- Purpose: tie the two legs of a tool rack at a rover's nose together, and carry the holster in which an arm parks its gripper.
- The legs are 45 mm square and stand 281 mm apart. One M8 × 65 screw with a 2 mm washer passes through each leg on the rung's centre line.
- The holster's 5 mm floor lies on the rung's front face. Two M5 × 25 screws hold it, on the face's centre line, 100 mm to one side of the rung's middle and 25 mm to the other.
- The fitter shouldn't have to watch which end goes left.
- Load: holster and tool, about 3 kg, and a push of 200 N from the arm.
- Dust, showers and stones from the track.
- Four a year.

A slotted 45 mm profile in 6063-T6 matches the legs and brings a core hole that only needs tapping. The rung is sawn to 281 mm, and both ends get M8 threads 26 mm deep. The leg screw uses 18 mm of them (65 − 2 − 45).

The holster's screws meet the face in the middle of its slot. They pass through the 11 mm deep slot and bite in the solid metal between its floor and the core hole, which gives about 8 mm of M5 thread. The holster itself rests on the faces beside the slot.

I drill four holes instead of two, at ±25 and ±100 mm. Two stay empty, but the rung then fits either way round.

The 200 N push bends the rung with 14 N m at most, which is little for this section.

CAD program (FreeCAD, mm):

```python
"""Rack rung."""

import FreeCAD as App
import Part
from FreeCAD import Vector

CORE = {8: 6.8}  # tap drills
SLOT45 = dict(side=45, mouth=8, lip=4, room=16, deep=11)
RACK = dict(leg_x=163)


def outline(points):
    points = [Vector(x, y, 0) for x, y in points]
    return Part.Face(Part.makePolygon(points + points[:1]))


def holes(part, spots, d, depth):
    """Holes that go down from each spot."""
    for origin, z in spots:
        part = part.cut(Part.makeCylinder(d / 2, depth, origin, -z))
    return part


def slot_section(slot):
    half, points = slot["side"] / 2, []
    mouth, room = slot["mouth"] / 2, slot["room"] / 2
    lip, deep = half - slot["lip"], half - slot["deep"]
    edge = ((half, -half), (half, -mouth), (lip, -mouth), (lip, -room), (deep + 3, -room), (deep, 3 - room))
    for turn in range(4):
        for x, y in edge + tuple((x, -y) for x, y in edge[:0:-1]):
            points.append([(x, y), (-y, x), (-x, -y), (y, -x)][turn])
    return points


def make_profile(slot, length, ends=True, drilled=()):
    """A slotted profile along z, centred. ends: its core is tapped M8 at both ends."""
    top, bottom = Vector(0, 0, length / 2), Vector(0, 0, -length / 2)
    up = Vector(0, 0, 1)
    bar = outline(slot_section(slot)).extrude(Vector(0, 0, length))
    bar.translate(bottom)
    bar = holes(bar, [(top, up)], CORE[8], length)
    if ends:
        bar = holes(bar, [(top, up), (bottom, -up)], 8, 26)
    for spots, d, depth in drilled:
        bar = holes(bar, spots, d, depth)
    return bar.removeSplitter()


LEG_IN = RACK["leg_x"] - SLOT45["side"] / 2
FRAME_SCREW_X = (25, 100)

spots = [(Vector(0, SLOT45["side"] / 2, s * x), Vector(0, 1, 0)) for s in (-1, 1) for x in FRAME_SCREW_X]

result = make_profile(SLOT45, 2 * LEG_IN, True, [(spots, 5, SLOT45["side"])])
Part.show(result)
```
